A wing servo needs a lower case section for its circuit board, the rear of its motor and the third mounting point. Positions in mm: x from mid-length, depth from the upper joint.
- Joint outline 30×10, corners R1. The body must end above depth 12.8.
- Four M1.4 screws reach 4.1 deep at x ±13.7, ±3.65 off centre.
- The upper section's tongues enter 1 deep: 8.54 across, x −10.4 to 1.6.
- Motor Ø10 at x 6.9: shoulder at 8.75, Ø8.3 step to 9.6, tags to 10.8. An O-ring 8.5×0.7 lies round the step.
- Board: x −11.5 to 1, down to 11.1.
- Rubber grommet at x −15, neck 3.5 wide, 5.3 high and 2.4 long, squeezed 0.15 a side.
- M2.5 frame screw at x 0, depth 16; seat 1 off mid-plane on either side; 32 N along x. Nothing below 22.8.
- Rain and dust; silicone sealant goes into the joint and round the motor wherever it shows through the case. 1,500 a year.

One milled piece of 6061-T6 gives threads, thin walls and the mounting lug together. The room for the board is 8.6 mm wide, which fits the tongues with 0.03 mm a side and leaves 0.7 mm walls. Its R1.6 corners leave more metal round the screws.

The motor fills the full thickness, so its bore opens through both faces in 3.5 mm windows. The bore ends at 9.3 mm in a ledge round a Ø8.5 well for the tags. Between ledge and motor shoulder 0.55 mm remains, which squeezes the 0.7 mm O-ring by a fifth and closes the windows' lower ends.

The screw holes are tapped 4.8 mm deep, so the screws can't bottom. The grommet's notch, 3.2 × 5 mm, is open at the joint, so the cup slides over the rubber.

The lug is 10 mm wide and 2 mm thick, centred to seat on either side. At 32 N it sees under 5 MPa.

The part in CadQuery (millimetres):

```python
"""Bottom cup. z points up, and z = 0 lies 17.2 mm above the joint: a depth in the brief is SEAM_Z - z."""

import cadquery as cq

LENGTH, THICK, CORNER_R = 30, 10, 1
SEAM_Z = -17.2
BOTTOM_Z = -29.6
EDGE = 0.15
LUG_T = 2
FOOT_W, FOOT_Z, FOOT_R, FOOT_HOLE, FOOT_HOLE_Z = 10, -36, 1.2, 2.8, -33.2
WINDOW_W = 3.5
WINDOW_Z = -26.5
OUTPUT_X = -8.4
SCREW_PITCH_X, SCREW_PITCH_Y = 27.4, 7.3
SCREW_D = 1.4
SCREW_THREAD = 0.3
SCREW_TAP_DEEP, SCREW_DRILL_DEEP = 4.8, 6
MESH_CENTRES = {5: 5.85, 4: 4.95, 1: 4.5}  # centre distances in the servo's gear train, as they place the motor
PIN_A_X = OUTPUT_X + MESH_CENTRES[5]
PIN_B_X = PIN_A_X + MESH_CENTRES[4]
MOTOR_X = PIN_B_X + MESH_CENTRES[1]
LEAD_IN, THIN_LEAD_IN = 0.3, 0.15  # for the room and the notch; for the motor's bore, where the wall is thinner
ROOM_X0, ROOM_X1, ROOM_W, ROOM_R, FLOOR_Z = -12.6, 3.6, 8.6, 1.6, -28.6
TAG_WELL_D = 8.5
MOTOR_BORE = 10.03
GROMMET_W = 3.2
GROMMET_H = 5
SCREWS = [(i * SCREW_PITCH_X / 2, j * SCREW_PITCH_Y / 2) for i in (-1, 1) for j in (-1, 1)]


def level(z):
    return cq.Workplane("XY", origin=(0, 0, z))


def drilled(d, depth):
    """A blind hole from z = 0 down, with the drill's point."""
    return (
        cq.Workplane("XZ")
        .polyline([(0, 0), (0, -depth - 0.18 * d), (d / 2, -depth), (d / 2, 0)])
        .close()
        .revolve(360, (0, 0, 0), (0, 1, 0))
    )


def motor_bore(z0, z1, mouth):
    """The motor's bore between two heights, open to both faces, with its lead-in at the seam; mouth is the way that it opens."""
    mouth_r = MOTOR_BORE / 2 + THIN_LEAD_IN
    lead_in = cq.Solid.makeCone(
        mouth_r, mouth_r - 1, 1, pnt=cq.Vector(MOTOR_X, 0, SEAM_Z), dir=cq.Vector(0, 0, -mouth)
    )
    window = level(z0).center(MOTOR_X, 0).rect(WINDOW_W, THICK + 1).extrude(z1 - z0)
    return (
        level(z0)
        .center(MOTOR_X, 0)
        .circle(MOTOR_BORE / 2)
        .extrude(z1 - z0)
        .union(window)
        .union(cq.Workplane(obj=lead_in))
    )


cup = (
    level(BOTTOM_Z)
    .rect(LENGTH, THICK)
    .extrude(SEAM_Z - BOTTOM_Z)
    .edges("|Z").fillet(CORNER_R)
    .edges("<Z").chamfer(EDGE)
)

# third lug
lug = (
    level(FOOT_Z)
    .rect(FOOT_W, LUG_T)
    .extrude(BOTTOM_Z - FOOT_Z)
    .edges("|Y and <Z").fillet(FOOT_R)
    .faces("<Y").workplane(origin=(0, 0, FOOT_HOLE_Z)).hole(FOOT_HOLE)
    .faces("|Y").edges("not >Z").chamfer(EDGE)
)
cup = cup.union(lug)

# room for the board and for the motor's tags
room = (
    level(FLOOR_Z)
    .center((ROOM_X0 + ROOM_X1) / 2, 0)
    .rect(ROOM_X1 - ROOM_X0, ROOM_W)
    .extrude(SEAM_Z - FLOOR_Z)
    .edges("|Z").fillet(ROOM_R)
)
tag_well = level(FLOOR_Z).center(MOTOR_X, 0).circle(TAG_WELL_D / 2).extrude(SEAM_Z - FLOOR_Z)
room_lead_in = (
    level(SEAM_Z - LEAD_IN)
    .center((ROOM_X0 + ROOM_X1) / 2, 0)
    .rect(ROOM_X1 - ROOM_X0 + 2 * LEAD_IN, ROOM_W + 2 * LEAD_IN)
    .extrude(2 * LEAD_IN)
    .edges("|Z").fillet(ROOM_R + LEAD_IN)
    .edges("<Z").chamfer(LEAD_IN)
)
cup = cup.cut(room).cut(tag_well).cut(room_lead_in)
cup = cup.cut(motor_bore(WINDOW_Z, SEAM_Z, 1))

# grommet notch, with a lead-in for the rubber
side = [(GROMMET_W / 2, SEAM_Z - GROMMET_H), (GROMMET_W / 2, SEAM_Z - LEAD_IN), (GROMMET_W / 2 + LEAD_IN, SEAM_Z)]
notch = (
    cq.Workplane("YZ", origin=(-LENGTH / 2, 0, 0))
    .polyline(side + [(-y, z) for y, z in side[::-1]])
    .close()
    .extrude(THICK / 2)
)
cup = cup.cut(notch)

# tapped holes
cup = cup.cut(level(SEAM_Z).pushPoints(SCREWS).circle(SCREW_D / 2).extrude(-SCREW_TAP_DEEP))
drill = drilled(SCREW_D - SCREW_THREAD, SCREW_DRILL_DEEP)
for x, y in SCREWS:
    cup = cup.cut(drill.translate((x, y, SEAM_Z)))

result = cup
```
